This half of a model steam engine's crankshaft carries the flywheel. Lengths run outwards from the crank web's inner face. The web is 3.5 mm thick with a 5 mm reamed seat, and a big end passes 0.05 mm from its inner face, and its corner just reaches the shaft's axis. A brass bearing of 6 mm bore lies from 7.5 to 15.5 mm. The flywheel, also bored 6 mm, sits from 15.6 to 39 mm and has an M3 set screw at 19.3 mm. Beyond it the space is free. The torque reaches 0.45 N m in either direction, at up to 1,200 rpm, with oil and condensate about. One goes into each of 50 engines a year.

A 5.96 mm shaft gives 0.04 mm of play in the bearing and slides into the flywheel. At the web it steps down to a 5.03 mm spigot, a press fit with 0.03 mm of interference; the step stops against the web's outer face. The spigot ends 0.2 mm inside the web, so it can't touch the big end.

Torque reverses, so a 1.5 mm hole crosses the spigot for a pin, drilled once the parts are pressed. The spigot's own torsion is low, about 18 MPa before allowing for the hole.

The set screw bears on a milled flat, 2.5 mm from the axis and 5 mm long, centred at 19.3 mm. It starts at 16.8 mm, outside the bearing, so the bearing runs on a full round. A burr from the screw stays below the surface too, and the wheel still comes off.

The shaft runs on to 47.5 mm. It is made from bright 420 stainless bar and ground.

The part in CadQuery (millimetres):

```python
"""Flywheel journal."""

import cadquery as cq

PLAY = 0.04
END_PLAY = 0.1
TIGHT = 0.03
EDGE = 0.3
SHAFT_D = 6
BEARING_X = 15
BEARING_W = 8
BEARING_FACE = BEARING_X + BEARING_W / 2
WEB_T = 3.5
WEB_GAP = 7
JOURNAL_SPIGOT = 5
CROSS_PIN_D = 1.5
SPIGOT_SHORT = 0.2  # the spigot ends inside the web, clear of the big end
SHAFT_END = 51
FLAT_DEPTH, FLAT_W = 0.5, 5  # under the flywheel's set screw
FLYWHEEL_X = 26.5
BOSS_L = FLYWHEEL_X - BEARING_FACE - END_PLAY
WEB_FACE = WEB_GAP / 2
FLYWHEEL_JOURNAL_L = SHAFT_END - WEB_FACE
FLAT_AT = FLYWHEEL_X - BOSS_L / 2 - WEB_FACE


def journal(length):
    shaft = (
        cq.Workplane("XY")
        .workplane(offset=SPIGOT_SHORT)
        .circle((JOURNAL_SPIGOT + TIGHT) / 2)
        .extrude(WEB_T - SPIGOT_SHORT)
        .faces(">Z")
        .workplane()
        .circle((SHAFT_D - PLAY) / 2)
        .extrude(length - WEB_T)
        .faces("<Z or >Z")
        .edges()
        .chamfer(EDGE)
    )
    cross_pin = (
        cq.Workplane("XZ", origin=(0, 0, WEB_T / 2))
        .circle(CROSS_PIN_D / 2)
        .extrude(SHAFT_D, both=True)
    )
    return shaft.cut(cross_pin)


flat = cq.Workplane("XY", origin=(SHAFT_D - FLAT_DEPTH, 0, FLAT_AT)).box(
    SHAFT_D, SHAFT_D, FLAT_W
)

result = journal(FLYWHEEL_JOURNAL_L).cut(flat)
```
